This fork ends a robot's forearm. It holds the bending hand and the gears that turn two drives outward. Every gram here loads the whole arm. Datum: wrist centre, x to the tool, z along the bend axis.

- Forearm: face at x −240, 90 mm pilot bore, M6 threads at (y ±54, z ±10) and (±50, ±26).
- Drive shaft bearings on x: 52 mm, from −227 to −212; 26 mm, from −138 to −130.
- Bearing retainer: 77 mm plate at x −227, four M4 screws on 64 mm.
- Bearing cartridges, 52 mm, 72 mm flange, four M4 screws on 61 mm: seated at z −57 for x −180, at z 57 for x −170 and 0.
- Mitre gears round x −180 and −170 reach 32 mm from their crossings.
- Bend reducer: seated at z −57, x 0; 72 mm pilot, 93 mm flange, eight M4 screws on 83 mm.
- Belts run outside both cheeks, from the shafts at x −180 and −170 to x 0. Their idlers take M5 screws at (x −62, y 17.5, z 67) and (−62, −17.5, −67).
- Belt covers: on z ±67, eight M4 screws each, at y ±46 for x −222, −135 and −45, and at y ±39 for x 35.
- M6 threads: grease at (−175, −69, 0) and (−198, 69.5, 0), a hose eye at (−175, 67, 0), and the plugged hole of a 5 mm zero pin at (44, 0, 67).
- Hand: up to z ±47; its rim sweeps a 108 mm radius, ±145°.

Peak torques: 150 N m about x, 74 about z. Grease-filled; 1,000 a year.

Weight and the many seats point to an A356 sand casting, machined from all six sides.

The cheeks stand 98 mm apart, 2 mm clear of the hand on each side. They are 18 mm thick, with recesses for the reducer and cartridges that leave 8 mm behind the seats. The throat ends at x −120, 12 mm beyond the hand's sweep, and its walls lean by 1.5° to release the mould.

Behind the throat is a closed root. One core leaves a room of 78 × 80 mm for the mitre gears, and this room also holds their grease. Both shaft bearings are bored from the rear face, so they share one set-up and one axis.

The forearm screws come from inside the throat. Each has an 11 mm counterbore 52 mm deep and clamps 68 mm of metal. A flange outside would be heavier and would widen the wrist. A 90 mm pilot, 4 mm high, centres the fork on the forearm.

The model, in CadQuery:

```python
"""Wrist fork."""

import math
import cadquery as cq

X, Y, Z = cq.Vector(1, 0, 0), cq.Vector(0, 1, 0), cq.Vector(0, 0, 1)
PITCH = {4: 0.7, 5: 0.8, 6: 1}
LEAD_IN = 0.5
SLIP = 0.04
DRILL_POINT = 140
HSS_POINT = 118
COUNTERBORE = 11
CLEARANCE = 6.6

EYE_THREAD = 13  # DIN 580 M6; this eye guides a user's hose, and must not lift the robot
FORK_REAR, FORK_PILOT, FORK_PILOT_H, THROAT, CHEEK_IN, CHEEK_SEAT, CHEEK_OUT = -240, 90, 4, -120, 49, 57, 67
FORK = [(FORK_REAR - 14, 73, 90, 2.5), (THROAT, 66, 90, 3), (-10, 60, 90, 3.5)]  # x, half width, half height, power
FORK_NOSE = 60
FORK_BOLTS = [(up * y, side * z) for y, z in ((54, 10), (50, 26)) for up in (1, -1) for side in (1, -1)]
FORK_GRIP = 68
MITRE_BACK = 32
CROSS_X = {5: -180, 6: -170}  # shafts in the cartridges, by axis: 5 bends the hand, 6 turns its tool flange; for belts of 485 and 465
CARTRIDGE_D = 52
CARTRIDGES_AT = [(CROSS_X[5], -1), (CROSS_X[6], 1), (0, 1)]  # x and cheek
RETAINER_X = CROSS_X[5] - MITRE_BACK - 15
RETAINER_D = 77
WAVE_FLANGE, WAVE_BODY, WAVE_PCD = 93, 72, 83
GROOVE_DEPTH, GROOVE_WIDTH = 1.2, 2  # O-ring of 1.5 mm cord, for 20 % squeeze
IDLER_AT, IDLER_THROW = (-66, 17.5), 4  # the eccentric gives 1.7 mm of belt and takes 2.1
WRIST_COVER_SCREWS = [(x, side * y) for x, y in ((-222, 46), (-135, 46), (-45, 46), (35, 39)) for side in (1, -1)]
FORK_EYE = cq.Vector(-175, 67, 0)
FORK_PORTS = [(cq.Vector(-175, -69, 0), -Y, 6, 34), (cq.Vector(-198, 69.5, 0), Y, 6, 34)]  # grease in and out
GAUGE_PORT = (cq.Vector(44, 0, CHEEK_OUT), Z, 6, 20)  # a 5 mm pin drops through it into the hand at the zero of its bend

# at, way, diameter, height, with a lead-in for a fit
FORK_SEATS = [
    (X * RETAINER_X, -X, RETAINER_D + 2, RETAINER_X - FORK_REAR + FORK_PILOT_H, False),
    (X * (CROSS_X[5] - MITRE_BACK), -X, 52, 15, True),
    (X * (CROSS_X[5] - MITRE_BACK + 8), -X, 48, 8, False),
    (X * (CROSS_X[6] + MITRE_BACK + 8), -X, 26, 11, True),
]
for x, side in CARTRIDGES_AT:
    FORK_SEATS += [
        (cq.Vector(x, 0, side * CHEEK_SEAT), Z * side, 74, CHEEK_OUT - CHEEK_SEAT, False),
        (cq.Vector(x, 0, side * 34), Z * side, CARTRIDGE_D, CHEEK_SEAT - 34, True),
    ]
FORK_SEATS += [
    (Z * -CHEEK_SEAT, -Z, WAVE_FLANGE + 2, CHEEK_OUT - CHEEK_SEAT, False),
    (Z * (GROOVE_DEPTH - CHEEK_SEAT), -Z, WAVE_BODY + 2 * GROOVE_WIDTH, GROOVE_DEPTH, False),
    (Z * (1 - CHEEK_IN), -Z, WAVE_BODY, CHEEK_SEAT - GROOVE_DEPTH - CHEEK_IN + 1, True),
    (FORK_EYE, Y, 22, 4, False),
]


def ring(pcd, count, start):
    angles = [math.radians(start + k * 360 / count) for k in range(count)]
    return [(pcd / 2 * math.cos(a), pcd / 2 * math.sin(a)) for a in angles]


def section(x, half, high, n):
    """The outline across X at x. n: 2 an ellipse, 3 full, 6 nearly square."""
    fine = []
    for k in range(401):
        c, s = math.cos(k * math.pi / 400), math.sin(k * math.pi / 400)
        fine.append((half * math.copysign(abs(c) ** (2 / n), c), high * abs(s) ** (2 / n) if 0 < k < 400 else 0))
    run = [0]
    for a, b in zip(fine, fine[1:]):
        run.append(run[-1] + math.dist(a, b))
    step = run[-1] / 12
    points = [fine[0]]
    for k in range(1, 12):
        s = run[-1] * k / 12
        i = sum(r <= s for r in run) - 1
        t = (s - run[i]) / (run[i + 1] - run[i])
        points.append(tuple(u + (v - u) * t for u, v in zip(fine[i], fine[i + 1])))
    points.append(fine[-1])
    edges = [
        cq.Edge.makeSpline(
            [cq.Vector(x, y, up * z) for y, z in points],
            tangents=[cq.Vector(0, 0, up * step), cq.Vector(0, 0, -up * step)],
            parameters=[float(k) for k in range(13)],
            scale=False,
        )
        for up in (1, -1)
    ]
    return cq.Wire.assembleEdges(edges)


def rounded(depth, half, high, n):
    """Rows that close the nose over depth: a barrel about z, which narrows at its tip, for draft."""
    steps = (1, 0.99, 0.97, 0.93, 0.87, 0.8, 0.7, 0.6, 0.5, 0.4, 0.3, 0.2, 0.12)
    return [(depth * math.sqrt(1 - f * f), half * f, high * (1 - (1 - f) ** 4 * 1.3), n) for f in steps]


def even(rows):
    """Rows at even steps, on curves that pass through the given ones and never overshoot them: a loft through uneven sections bulges."""
    steps = [math.hypot(b[0] - a[0], max(abs(b[1] - a[1]), abs(b[2] - a[2]))) for a, b in zip(rows, rows[1:])]
    rates = [[(v - u) / h for u, v in zip(a, b)] for a, b, h in zip(rows, rows[1:], steps)]
    slopes = [rates[0], *([2 * p * q / (p + q) if p * q > 0 else 0 for p, q in zip(a, b)] for a, b in zip(rates, rates[1:])), rates[-1]]
    out, count = [], min(max(round(sum(steps) / 15), 20), 40)
    for i in range(count):
        s, k = i * sum(steps) / (count - 1), 0
        while k < len(steps) - 1 and s > steps[k]:
            s, k = s - steps[k], k + 1
        t, h = s / steps[k], steps[k]
        out.append([
            (1 + 2 * t) * (1 - t) ** 2 * a + t * (1 - t) ** 2 * h * p + t * t * (3 - 2 * t) * b + t * t * (t - 1) * h * q
            for a, b, p, q in zip(rows[k], rows[k + 1], slopes[k], slopes[k + 1])
        ])
    return out


def spun(at, way, *profile):
    """A solid of revolution about way through points (r, height over at)."""
    solid = cq.Workplane("XZ").polyline(profile).close().revolve(360, (0, 0), (0, 1)).solids().val()
    return solid.moved(cq.Plane(at, normal=way).location)


def point_depth(r, angle=DRILL_POINT):
    return r / math.tan(math.radians(angle / 2))


def seat(at, way, d, height, fit):
    r = d / 2
    mouth = [(r, height - LEAD_IN), (r + LEAD_IN, height)] if fit else [(r, height)]
    return spun(at, way, (0, 0), (r, 0), *mouth, (0, height))


def tapped(spots, way, size, reach):
    """Tapped holes for screws that reach this deep."""
    pitch = PITCH[size]
    thread, depth = reach + 2 * pitch, reach + 4 * pitch
    r, core = size / 2, (size - pitch) / 2
    profile = [(0, 0.5), (r, 0.5), (r, -thread), (core, -thread), (core, -depth), (0, -depth - point_depth(core))]
    return cq.Compound.makeCompound([spun(cq.Vector(*p), way, *profile) for p in spots])


def grease_way(at, way, size, depth):
    r, core, thread = size / 2, (size - PITCH[size]) / 2, size + 2 * PITCH[size]
    return spun(at, way, (0, 1), (r, 1), (r, -thread), (core, -thread), (core, -depth), (0, -depth - point_depth(core, HSS_POINT)))


# outside, with flat cheeks and rear face
rows = even(FORK + rounded(FORK_NOSE, 60, 90, 3.5))
fork = cq.Workplane(obj=cq.Solid.makeLoft([section(*r) for r in rows])).intersect(
    cq.Workplane(origin=(FORK_REAR, 0, 0)).box(320, 180, 2 * CHEEK_OUT, centered=(False, True, True))
)

# throat, drafted both ways from the parting
growth = 80 * math.tan(math.radians(1.5))
for end in (80, -80):
    fork = fork.cut(
        cq.Workplane("XZ")
        .placeSketch(
            cq.Sketch().rect(-2 * THROAT, 2 * CHEEK_IN).vertices().fillet(12),
            cq.Sketch()
            .rect(-2 * THROAT + 2 * growth, 2 * CHEEK_IN + 2 * growth)
            .vertices()
            .fillet(12 + growth)
            .moved(cq.Location(cq.Vector(0, 0, end))),
        )
        .loft(ruled=True)
    )

# pilot on the rear face
fork = fork.union(
    cq.Workplane("YZ", origin=(FORK_REAR, 0, 0)).circle((FORK_PILOT - SLIP) / 2).extrude(-FORK_PILOT_H)
)

# room of the mitre gears
rear, front = CROSS_X[5] - MITRE_BACK + 6, CROSS_X[6] + MITRE_BACK - 3
fork = fork.cut(
    cq.Workplane("YZ", origin=(rear, 0, 0)).rect(78, 80).extrude(front - rear).edges("|X").fillet(12)
)

for s in FORK_SEATS:
    fork = fork.cut(seat(*s))

# clears the inner ring of the shaft's bearing
fork = fork.cut(
    spun(X * (CROSS_X[6] + MITRE_BACK + 8), -X, (0, 1), (10, 1), (10, -1), (0, -1 - point_depth(10)))
)

# tapped holes
for x, side in CARTRIDGES_AT:
    fork = fork.cut(tapped([(x + a, b, side * CHEEK_SEAT) for a, b in ring(61, 4, 45)], Z * side, 4, 8))
fork = fork.cut(tapped([(a, b, -CHEEK_SEAT) for a, b in ring(WAVE_PCD, 8, 22.5)], -Z, 4, CHEEK_SEAT - CHEEK_IN))
for side in (1, -1):
    fork = fork.cut(tapped([(x, y, side * CHEEK_OUT) for x, y in WRIST_COVER_SCREWS], Z * side, 4, 7))
    idler = (IDLER_AT[0] + IDLER_THROW, side * IDLER_AT[1], side * CHEEK_OUT)
    fork = fork.cut(tapped([idler], Z * side, 5, 7))
fork = fork.cut(tapped([(RETAINER_X, a, b) for a, b in ring(64, 4, 45)], -X, 4, 7))
fork = fork.cut(tapped([FORK_EYE.toTuple()], Y, 6, EYE_THREAD))

# bolts to the link behind, with their heads sunk from the throat
fork = fork.cut(
    cq.Workplane("YZ", origin=(FORK_REAR - 1, 0, 0)).pushPoints(FORK_BOLTS).circle(CLEARANCE / 2).extrude(FORK_GRIP + 2)
)
fork = fork.cut(
    cq.Workplane("YZ", origin=(FORK_REAR + FORK_GRIP, 0, 0))
    .pushPoints(FORK_BOLTS)
    .circle(COUNTERBORE / 2)
    .extrude(THROAT - FORK_REAR - FORK_GRIP)
)

for port in (*FORK_PORTS, GAUGE_PORT):
    fork = fork.cut(grease_way(*port))

result = fork
```
